- Closes the fixed side of an aircraft's wing joint; the outer wing slides on and off against it by hand. 100 a year.
- Datum: joint face, station s behind the nose, z from the chord plane. Outline: a wing section from s 203.5 to 379.5, 21 mm thick, glued to a thin shell inboard.
- Sliding in at 28.5° of sweep: the wing's 8 mm spar (s 250, z 2.2) and a 4 mm dowel (s 338, z 0.4) that reaches 8 mm in and carries about 4 N.
- Fixed at the same angle: a servo socket, 8 × 3 × 14 mm, at s 322, z 1.
- An 8 mm body spar, square to the joint at s 304, z 1, ends 2.5 mm short of the face.
- A rocking clip, 19 mm wide and 2.5 thick, lies flush with the top at s 284 and reaches 23.5 mm inboard. It turns 15° on a 2 × 24 mm pin, 8 mm inboard and 4 mm down. Its 5 mm spring, 12 mm long when free and 8.5 mm with the clip closed, stands 17.5 mm inboard. Allow 10 N of pull.

Everything that must line up at the joint sits in this one piece, so its holes keep their places relative to each other. It is filament-printed in PETG, which stands the rubbing of spar and dowel better than brittle PLA, and lies on its joint face to keep that face flat.

The plate itself is 1.5 mm thick. Behind it a block 7.5 mm deep guides the dowel and holds the servo socket; a round boss takes the end of the body spar. The sliding bores are 0.3 mm over size with chamfered mouths, because the wing is fitted by feel.

The clip's case has 2.1 mm cheeks, which hold the pin at both ends, and a round pocket that keeps the spring in place. The plate's top edge is cut 2.5 mm down, to the clip's thickness, so the clip rests level on it even with the wing off. A ledge 6.6 mm under the skin meets the clip's inner end at 15° and stops it there.

CAD program (build123d, mm):

```python
"""Right body plate.

x runs outboard from the aircraft's middle, so the joint face lies at x = 232.5; y = -s, and z is up from the chord plane.
"""

import math
from bisect import bisect
from functools import cache
from build123d import *

LINES = [
    (0, -4, 607, 42, 7.5),
    (15, 0.5, 597, 41.5, 7.4),
    (30, 12, 562, 39.8, 7),
    (40, 27, 529, 36.8, 6.4),
    (50, 47, 494, 31.8, 5.5),
    (60, 69, 464, 27.4, 4.8),
    (70, 88, 441, 24, 4.3),
    (85, 107.5, 415, 20, 3.8),
    (100, 121.5, 398, 17.3, 3.5),
    (130, 143, 378, 14.2, 3.2),
    (160, 161, 369, 12.4, 3),
    (180, 173, 367, 11.6, 2.9),
    (200, 184.5, 368.5, 11.1, 2.8),
    (232.5, 203.5, 379.5, 10.5, 2.7),
]
TIP = (612, 426, 530.5, 6.2, 1.6)  # the outer wing runs straight from the last row to this one
REFLEX = 0.85  # the camber line crosses the chord here
TRAILING = 0.9  # thickness of the trailing edge, two beads
FIT = 0.3  # bores over the spars and the dowel
GLUE = 0.1
LEAD_IN = 0.5  # chamfer at the mouth of a bore
FAR = 800  # reaches past the whole aircraft
BODY_SIDE = 122
JOINT, ROOT_PLATE = LINES[-1][0], 1.5
SPRING_D = 5
TUBE_8 = (8, 6)
REAR_SPAR_S = 304
REAR_SPAR_Z = 1
SPAR_S, SPAR_Z, SPAR_SWEEP, SPAR_IN, SPAR_OUT = 250, 2.2, 28.5, 218, 446  # wing spar: station at the joint, lengths inboard and outboard of it
DOWEL_S, DOWEL_Z, DOWEL_D, DOWEL_L = 338, 0.4, 4, 16
PLUG_S, PLUG_Z, PLUG_W, PLUG_H, PLUG_L = 322, 1, 8, 3, 14  # three-pin servo plug
BLOCK_L, BLOCK_H, BLOCK_WALL = 7.5, 7.4, 5  # block on each root plate that takes the dowel
POST_WALL = 2
CLIP_S = 284
CLIP_W = 19
CLIP_T = 2.5
CLIP_IN = 23.5
CLIP_PIVOT, CLIP_PIN_D, CLIP_PIN_L, CLIP_OPEN = (-8, -4), 2, 24, 15
CLIP_SPRING_X = -17.5
CLIP_WALL = 2.1
CLIP_GAP, CLIP_END_GAP, CASE_TOP, CASE_FLOOR, SPRING_POCKET = 0.4, 1.5, -1.6, -9.4, 0.8
ADD, CUT, KEEP = Mode.ADD, Mode.SUBTRACT, Mode.INTERSECT
ON_BASE = (Align.CENTER, Align.CENTER, Align.MIN)
ALL = (-FAR, FAR)
SIDES = (1, -1)


def faired(rows, at):
    """The row at a place between the given rows, on a fair curve through them."""
    keys = [row[0] for row in rows]
    k = min(max(bisect(keys, at) - 1, 0), len(rows) - 2)

    def slope(i, c):
        a, b = max(i - 1, 0), min(i + 1, len(rows) - 1)
        if i in (a, b):
            return (rows[b][c] - rows[a][c]) / (keys[b] - keys[a])
        before, after = keys[i] - keys[a], keys[b] - keys[i]
        return ((rows[i][c] - rows[a][c]) / before * after + (rows[b][c] - rows[i][c]) / after * before) / (before + after)

    h = keys[k + 1] - keys[k]
    t = (at - keys[k]) / h
    return [(1 + 2 * t) * (1 - t) ** 2 * rows[k][c] + t * t * (3 - 2 * t) * rows[k + 1][c] + h * t * (1 - t) * ((1 - t) * slope(k, c) - t * slope(k + 1, c)) for c in range(1, len(rows[0]))]


def outer_row(x):
    return [a + (b - a) * (x - JOINT) / (TIP[0] - JOINT) for a, b in zip(LINES[-1], TIP)]


@cache
def row(x):
    """Leading edge, trailing edge, half thickness and camber at x."""
    if abs(x) >= JOINT:
        return outer_row(abs(x))[1:]
    return faired([(-LINES[1][0], *LINES[1][1:]), *LINES, outer_row(JOINT + 5)], abs(x))


def thickness_form(u):
    """Half thickness along the chord, 1 at its greatest."""
    return math.sqrt(u) * (1 - u) * math.sqrt(27) / 2


def surface(x, s, side=1):
    """Height of the upper (1) or lower (-1) surface."""
    lead, trail, half, camber = row(x)
    u = min(max((s - lead) / (trail - lead), 0), 1)
    return camber * u * (1 - u) * (REFLEX - u) / 0.115 + side * (half * thickness_form(u) + TRAILING / 2 * u)


def under(x, s, side, depth):
    """Height of the face that lies depth inside the surface, measured square to it."""
    downhill = Vector(surface(x - 0.1, s, side) - surface(x + 0.1, s, side), surface(x, s - 0.1, side) - surface(x, s + 0.1, side)) * side
    way = downhill.normalized() if downhill.length > 1e-9 else downhill
    leans = [math.radians(a) for a in range(0, 91, 6)]
    return side * min(side * surface(x + way.X * depth * math.sin(a), s + way.Y * depth * math.sin(a), side) - depth * math.cos(a) for a in leans)


def spread(count):
    """Fractions of the chord, close together at the nose."""
    return [(k / count) ** 2 for k in range(count + 1)]


def closed_section(points):
    """One curve from the trailing edge round the nose and back, closed by the blunt edge."""
    return Wire([Edge.make_spline(points, parameters=list(range(len(points)))), Edge.make_line(points[-1], points[0])])


def aerofoil(x, rise=0):
    """The outer section at x, its crest raised by rise."""
    lead, trail = row(x)[:2]
    stations = [lead + (trail - lead) * u for u in spread(16)]
    points = [(x, -s, surface(x, s, 1) + rise * thickness_form((s - lead) / (trail - lead))) for s in stations[::-1]] + [(x, -s, surface(x, s, -1)) for s in stations[1:]]
    return closed_section(points)


def hollow(x, depth):
    """The section of the room that lies depth under the surface; it ends where it is two beads wide."""
    lead, trail = row(x)[:2]
    ends = []
    for shut in (lead, trail):
        free = lead + (trail - lead) / 3
        for _ in range(16):
            s = (free + shut) / 2
            free, shut = (s, shut) if under(x, s, 1, depth) - under(x, s, -1, depth) > TRAILING else (free, s)
        ends.append(free)
    stations = [ends[0] + (ends[1] - ends[0]) * u for u in spread(16)]
    top, bottom = ([(x, -s, under(x, s, side, depth)) for s in stations] for side in SIDES)
    steps = list(range(len(stations)))
    return Wire([Edge.make_spline(top, parameters=steps), Edge.make_line(top[-1], bottom[-1]), Edge.make_spline(bottom[::-1], parameters=steps), Edge.make_line(bottom[0], top[0])])


def lofted(x0, x1, count, depth):
    places = [x0 + (x1 - x0) * k / count for k in range(count + 1)]
    return Solid.make_loft([hollow(x, depth) if depth else aerofoil(x) for x in places])


@cache
def blend(depth=0):
    """The right inner wing."""
    return lofted(BODY_SIDE - 4, JOINT + 2, 10, depth)


def point(x, s, z=0):
    return Vector(x, -s, z)


def aft(s0, s1):
    """The range of y between two stations."""
    return -s1, -s0


def about(middle, size):
    return middle - size / 2, middle + size / 2


def within(frame, plane):
    return Plane(frame * plane.location)


def fall(x, s):
    """Degrees by which the upper surface falls toward the tail."""
    return math.degrees(math.atan((surface(x, s - 1) - surface(x, s + 1)) / 2))


def clip_frame(side=1):
    return Pos(point(side * JOINT, CLIP_S, surface(JOINT, CLIP_S))) * Rot(fall(JOINT, CLIP_S), 0, 0) * Rot(0, 0, 90 - 90 * side)


def slide_frame(s, z, side=1):
    """A frame on the wing joint with X along the wing spar, outboard."""
    return Pos(point(side * JOINT, s, z)) * Rot(0, 0, 90 - side * (90 + SPAR_SWEEP))


CLIP = clip_frame()


def block(x, y, z, mode=ADD, frame=Location()):
    """A box between the given ranges."""
    with Locations(frame * Pos(sum(x) / 2, sum(y) / 2, sum(z) / 2)):
        Box(abs(x[1] - x[0]), abs(y[1] - y[0]), abs(z[1] - z[0]), mode=mode)


def boss(a, b, d, mode=ADD, frame=Location()):
    """A cylinder from a to b."""
    way = Vector(b) - Vector(a)
    with Locations(frame * Plane(Vector(a), z_dir=way).location):
        Cylinder(d / 2, way.length, align=ON_BASE, mode=mode)


def bore(a, b, d, frame=Location()):
    boss(a, b, d, CUT, frame)


def lead_in(at, way, d, frame=Location(), size=LEAD_IN):
    """A chamfer at the mouth of a bore that runs from at along way."""
    with Locations(frame * Plane(Vector(at), z_dir=way).location):
        Cone(d / 2 + size, d / 2 - size, 2 * size, align=ON_BASE, mode=CUT)


def swept_lead_in(s, z, d, way):
    """The same for a bore that meets the wing joint at the spar's sweep, and runs on outboard (1) or inboard (-1)."""
    sweep, sections = math.radians(SPAR_SWEEP), []
    for depth in (-LEAD_IN, 2 * LEAD_IN):
        with BuildSketch(Plane.YZ.offset(JOINT + way * depth)) as section, Locations((-s - way * depth * math.tan(sweep), z)):
            Ellipse(d / 2 / math.cos(sweep) + LEAD_IN - depth, d / 2 + LEAD_IN - depth)
        sections.append(section.sketch.face())
    loft(sections, mode=CUT)


def shape(corners, radius=0):
    """A sketch of a polygon, its corners rounded."""
    turn = sum(a[0] * b[1] - a[1] * b[0] for a, b in zip(corners, [*corners[1:], corners[0]]))
    with BuildSketch() as outline:
        Polygon(*(corners if turn > 0 else corners[::-1]), align=None)
        if radius:
            fillet(outline.vertices(), radius)
    return outline.sketch


def prism(sketch, plane, amount, mode=ADD, both=False):
    """Extrudes a sketch from a plane."""
    extrude(sketch.moved(plane.location), amount=amount, dir=plane.z_dir, both=both, mode=mode)


def spar_bore(side=1, play=FIT):
    bore((-SPAR_IN - 5, 0, 0), (SPAR_OUT + 1, 0, 0), TUBE_8[0] + play, slide_frame(SPAR_S, SPAR_Z, side))


def dowel_block(side, grow=0):
    """The block for the dowel on the outboard (1) or inboard (-1) root plate; the inboard one holds the servo's socket too."""
    lean = (BLOCK_L + ROOT_PLATE) * math.tan(math.radians(SPAR_SWEEP))
    s0, s1 = (DOWEL_S - BLOCK_WALL, DOWEL_S + BLOCK_WALL + lean) if side > 0 else (PLUG_S - PLUG_W / 2 - 2 - lean, DOWEL_S + BLOCK_WALL)
    block((JOINT + side * ROOT_PLATE / 2, JOINT + side * (ROOT_PLATE + BLOCK_L + grow)), aft(s0 - grow, s1 + grow), about(DOWEL_Z, BLOCK_H + 2 * grow), CUT if grow else ADD)


def plug_window(room):
    block((-PLUG_L - 1, PLUG_L / 2), about(0, PLUG_W + 2 * room), about(0, PLUG_H + 2 * room), CUT, slide_frame(PLUG_S, PLUG_Z))


def joint_holes(side, play):
    spar_bore()
    swept_lead_in(SPAR_S, SPAR_Z, TUBE_8[0] + FIT, side)
    bore((-DOWEL_L, 0, 0), (DOWEL_L, 0, 0), DOWEL_D + play, slide_frame(DOWEL_S, DOWEL_Z))
    swept_lead_in(DOWEL_S, DOWEL_Z, DOWEL_D + play, side)


@cache
def make_right_body_plate():
    half, end, (px, pz) = CLIP_W / 2 + CLIP_GAP, -CLIP_IN - CLIP_END_GAP, CLIP_PIVOT
    turn = math.radians(CLIP_OPEN)
    stop = pz - (CLIP_IN + px) * math.sin(turn) - (CLIP_T + pz) * math.cos(turn)
    with BuildPart() as plate:
        add(blend())
        block((JOINT - ROOT_PLATE, JOINT), ALL, ALL, KEEP)
        block((end, -ROOT_PLATE / 2), about(0, CLIP_PIN_L), (CASE_FLOOR - CLIP_WALL, CASE_TOP), frame=CLIP)
        pocket = [(-ROOT_PLATE, 3), (-ROOT_PLATE, CASE_FLOOR), (0.4 - CLIP_IN + stop - CASE_FLOOR, CASE_FLOOR), (0.4 - CLIP_IN, stop), (end - 1, stop), (end - 1, 3)]
        prism(shape([(px - 3, CASE_TOP), (end, CASE_TOP - 1), (end, CASE_TOP)]), within(CLIP, Plane.XZ), CLIP_PIN_L, CUT, both=True)  # clears the skin
        prism(shape(pocket), within(CLIP, Plane.XZ), half, CUT, both=True)
        block((-2 * ROOT_PLATE, 1), about(0, 2 * half), (-CLIP_T, 3), CUT, CLIP)  # the clip rests level on this sill, with the wing on or off
        bore((CLIP_SPRING_X, 0, CASE_FLOOR - SPRING_POCKET), (CLIP_SPRING_X, 0, 0), SPRING_D + 0.4, CLIP)
        bore((px, -CLIP_PIN_L, pz), (px, CLIP_PIN_L, pz), CLIP_PIN_D + GLUE, CLIP)
        for side in SIDES:
            lead_in((px, side * CLIP_PIN_L / 2, pz), (0, -side, 0), CLIP_PIN_D + GLUE, CLIP, FIT)
        dowel_block(-1)
        mouth, floor = (point(x, REAR_SPAR_S, REAR_SPAR_Z) for x in (JOINT - ROOT_PLATE - BLOCK_L, JOINT - ROOT_PLATE))
        boss(mouth, floor, TUBE_8[0] + 2 * POST_WALL)
        bore(mouth, floor, TUBE_8[0] + FIT)
        lead_in(mouth, (1, 0, 0), TUBE_8[0] + FIT)
        joint_holes(-1, FIT)
        plug_window(GLUE)
    return plate.part


result = make_right_body_plate()
```
